- A robot's wrist swings in the forearm's fork. This part is its right-hand journal, and also houses a fast drive shaft on the same axis.
- Datum: the fork's outer seat; plus is outward.
- Fork: bore 37, in a recess 59 across and 3 deep.
- Wrist bearing 35 × 47 × 7, from −17 to −10, must be free to settle sideways. Seal for a 37 mm shaft, −10 to −6.
- Inside, for an 8 mm shaft at 6,000 rpm: bearing 22 outside, −18 to −11; seal 19 outside, −10 to −5; bearing 19 outside, −4 to +2.
- A belt pulley's 10.5 mm hub starts at +2, and its 27 mm flange at +2.5. Its belt runs off along the forearm, within 11° of it.
- Radial load on the wrist bearing: about 260 N at rest.
- Grease inside, coolant outside. Goes in from outside the fork.
- 4,000 a year.

Everything here is round and on one axis, so I turn it from C45, drill it, and grind the journal and seal track. It is blackened against rust.

The journal is 35.01 mm, a light press for the bearing's inner ring, and runs 0.4 mm past the bearing before the shoulder. The bearing can thus settle sideways. Next comes one diameter of 36.96 mm that does two jobs: the seal runs on it, and it centres the stub in the fork.

Inside, a 22.025 mm seat takes the larger bearing, and a straight 19.025 mm bore takes the seal and the smaller one. The 0.025 mm is for retaining compound. The wall under the journal is still 6.5 mm, far more than 260 N needs.

The flange is 58 mm across and 2 mm thick, so it ends flush with the outer bearing. Four M3 on a 50 mm circle hold it. One lies along the forearm, between the belt's strands. The 0.04 mm of play in the fork would let coolant through, so the flange is set in liquid gasket and the screws in sealing threadlocker.

The part in CadQuery (millimetres):

```python
"""J5 stub."""

import cadquery as cq

PLAY = 0.04
BOND, FLOAT = 0.025, 0.4  # on a seat, for its retaining compound; between a support bearing and its stub's shoulder
CLEAR = {3: 3.4}
MITRE_BACK = 20
BEARING = {"6807": (35, 47, 7), "608": (8, 22, 7), "698": (8, 19, 6)}
JOURNAL = 0.01
SEAL = {"J5": (37, 47, 4)}
BORE, FLANGE, THICK = BEARING["698"][1] + BOND, 58, 2
CIRCLE, HOLES, FIRST_HOLE = 50, 4, 0  # one screw stands between the strands of the J6 belt
J5_STUB_Y = -38
DRUM_RIGHT = -32


def steps(start, *lengths, bore=False):
    """A stepped contour from (diameter, z at its end), with a lead-in chamfer on each outer corner."""
    points, way = [], -1 if bore else 1
    for k, (d, end) in enumerate(lengths):
        for z, inward, other in ((start, 1, k - 1), (end, -1, k + 1)):
            proud = not 0 <= other < len(lengths) or way * (d - lengths[other][0]) > 1
            points += [(d - way * 0.6, z), (d, z + inward * 0.3)][::inward] if proud else [(d, z)]
        start = end
    return points


CROSS_COLLAR_Y = MITRE_BACK + BEARING["608"][2]
journal, _, width = BEARING["6807"]
support_depth = width + SEAL["J5"][2]  # Of the seat that takes a support bearing and its seal.
length = support_depth + DRUM_RIGHT - J5_STUB_Y

# Its flange lies on z = 0, and it carries a support bearing at -length
outside = steps(
    -length,
    (journal + JOURNAL, width + FLOAT - length),
    (SEAL["J5"][0] - PLAY, 0),
    (FLANGE, THICK),
)
inside = steps(
    -length,
    (BEARING["608"][1] + BOND, CROSS_COLLAR_Y + J5_STUB_Y),
    (BORE, THICK),
    bore=True,
)

result = (
    cq.Workplane("XZ")
    .polyline([(d / 2, z) for d, z in outside + inside[::-1]])
    .close()
    .revolve(360, (0, 0), (0, 1))
    # screw holes
    .faces(">Z")
    .workplane(origin=(0, 0, THICK))
    .polarArray(CIRCLE / 2, FIRST_HOLE, 360, HOLES)
    .hole(CLEAR[3], THICK)
)
```
